A spotlight's head has to tilt from straight up to level, either way, above a ground spike, and this part joins the two. Datum is the centre of the spike's flat top, 43 mm across, with an M4 tapped hole on the axis. The head offers two flat pads, 10 mm across and facing outward, 31.1 mm each side of its centreline, each with an M4 tapped hole on the tilt axis. All screws are 10 mm long with 0.5 mm wave washers, and friction must hold both settings. From the tilt axis the head reaches 14 mm back and 93 mm forward; its face has a radius of 49 mm, and 14 mm ahead of the axis its body widens to 64 mm. Leave at least 10 mm under the level head. A 50 N side knock, 38 mm ahead of the axis, must not bend the part. It lives outdoors; make 50,000 a year.

The level head needs 49 mm plus clearance, so the tilt axis goes 62 mm above the spike and leaves 13 mm.

A side knock then acts 100 mm up and puts 5 N m into the base, taken as 2.5 N m in each half. At the 4.5 mm hole a 14 × 2.5 mm strip has 9.5 mm of width left: 2,500 / (9.5 × 2.5² / 6) = 253 MPa. S355 steel yields at 355 MPa; a 2 mm strip would reach 395 MPa.

The strip is pierced, trimmed and bent to a U in a progressive die, with 4 mm inside radii, then zinc plated and powder coated. The arms lean in by 5° and turn upright 10 mm below the axis, so the ears lie flat on the pads. They stand 0.2 mm off each pad to leave room for the coats. The rounded ears end 8.5 mm above the axis, 5.5 mm short of the wider body when the head is upright.

The part in CadQuery (millimetres):

```python
"""Bracket. A strip bent to a U whose arms lean in; the screws clamp it by friction at all three holes."""

from math import cos, radians, sin, tan
import cadquery as cq

PAD_X = 31.1
STRIP_W = 14
STRIP_T = 2.5
BEND_R = 4  # as S355 of this thickness needs
PIVOT_H, EAR_TOP = 62, 8.5
BRACKET_HOLE = 4.5
ARM_LEAN = 5
EAR_DROP = 10  # the ears are set upright from here, to lie flat on their pads
EAR_PLAY = 0.2  # room for the coats of ear and pad
EAR_X = PAD_X + EAR_PLAY
BASE_X = EAR_X + (PIVOT_H - EAR_DROP - STRIP_T) * tan(radians(ARM_LEAN))

top = PIVOT_H + EAR_TOP
outer_r = BEND_R + STRIP_T

# centres of the two bends of an arm
base_x = BASE_X - BEND_R * tan(radians(45 + ARM_LEAN / 2))
base_z = outer_r
ear_x = EAR_X + outer_r
ear_z = PIVOT_H - EAR_DROP + outer_r * tan(radians(ARM_LEAN / 2))

# square to the leaning arm, outwards
nx, nz = cos(radians(ARM_LEAN)), sin(radians(ARM_LEAN))

# round ears with their pivot holes, seen from the side
ears = (
    cq.Workplane("YZ")
    .slot2D(2 * top, STRIP_W, 90)
    .moveTo(0, PIVOT_H)
    .circle(BRACKET_HOLE / 2)
    .extrude(BASE_X + 2 * STRIP_T, both=True)
)

bracket = (
    cq.Workplane("XZ")
    # outer face, from the middle of the base up to the ear
    .moveTo(0, 0)
    .lineTo(base_x, 0)
    .tangentArcPoint((base_x + outer_r * nx, base_z + outer_r * nz), relative=False)
    .lineTo(ear_x - BEND_R * nx, ear_z - BEND_R * nz)
    .tangentArcPoint((EAR_X + STRIP_T, ear_z), relative=False)
    .lineTo(EAR_X + STRIP_T, top)
    # inner face, back down
    .lineTo(EAR_X, top)
    .lineTo(EAR_X, ear_z)
    .tangentArcPoint((ear_x - outer_r * nx, ear_z - outer_r * nz), relative=False)
    .lineTo(base_x + BEND_R * nx, base_z + BEND_R * nz)
    .tangentArcPoint((base_x, STRIP_T), relative=False)
    .lineTo(0, STRIP_T)
    .close()
    .extrude(STRIP_W / 2, both=True)
    .mirror("YZ", union=True)
    .intersect(ears)
    .faces("<Z")
    .workplane(origin=(0, 0, 0))
    .hole(BRACKET_HOLE)
)

result = bracket
```
